To hold a furnace door shut, a turning latch sweeps its arm, grooved underneath, over a fixed keeper on the housing's side. The housing offers an M6 thread 15 mm long behind a 1.5 mm sheet with a 6.6 mm hole; measured outward from the sheet's face, the arm's underside passes at 1.6 mm and the groove's floor at 8.5 mm, and with the door shut the groove's outer wall stands 4.04 mm from the thread's axis. Forced with 4 N m, the groove, which gains 2 mm per radian at a radius of 38 mm, presses sideways with about 4,000 / (2 + 0.2 x 38) = 420 N at a friction of 0.2; 150 keepers are needed a year, for indoor use.

The groove rubs on this pin at every closing, so I turn it from 304 bar and leave it bare: there is no coating to wear through.

The pin is 8 mm across, which leaves 0.04 mm to the groove's wall when the door is shut. It stands 8 mm high, 0.5 mm short of the groove's floor.

Its weak place is the 4.6 mm neck behind the thread. With 420 N acting about 6.3 mm above the thread, that neck alone would bend at some 280 MPa, beyond the yield of annealed 304. A collar 13 mm wide therefore bears on the sheet and turns most of the bending into a pull of about 280 N. It is 1.2 mm thick, because the arm passes at 1.6 mm.

The neck is 2 mm long and the sheet 1.5 mm thick, so the thread's run-out cannot hold the collar off. Below it, 8 mm of M6 engages. A round pin gives a spanner no hold, so its end has a 1.5 mm screwdriver slot.

The model, in CadQuery:

```python
"""Keeper."""

import cadquery as cq

THREAD_RELIEF = 2
KEEPER_D, KEEPER_H, KEEPER_COLLAR, KEEPER_SLOT, KEEPER_SHANK = 8, 8, (13, 1.2), 1.5, 10


def screw_end(d, length, undercut=0.7):
    """The start of a turned profile: a thread of pitch 1 below z = 0, with its chamfer and its relief."""
    r = d / 2
    return [(0, -length), (r - 0.6, -length), (r, 0.6 - length), (r, -THREAD_RELIEF), (r - undercut, -THREAD_RELIEF), (r - undercut, 0)]


r, collar, step = KEEPER_D / 2, KEEPER_COLLAR[0] / 2, KEEPER_COLLAR[1]

body = (
    cq.Workplane("XZ")
    .polyline(screw_end(6, KEEPER_SHANK) + [(collar, 0), (collar, step), (r, step), (r, KEEPER_H), (0, KEEPER_H)])
    .close()
    .revolve(360, (0, 0), (0, 1))
    .faces(">Z")
    .edges()
    .fillet(1)
)

slot = (
    cq.Workplane("XY", origin=(0, 0, KEEPER_H - KEEPER_SLOT))
    .rect(KEEPER_SLOT, 2 * collar)
    .extrude(KEEPER_SLOT)
)

result = body.cut(slot)
```
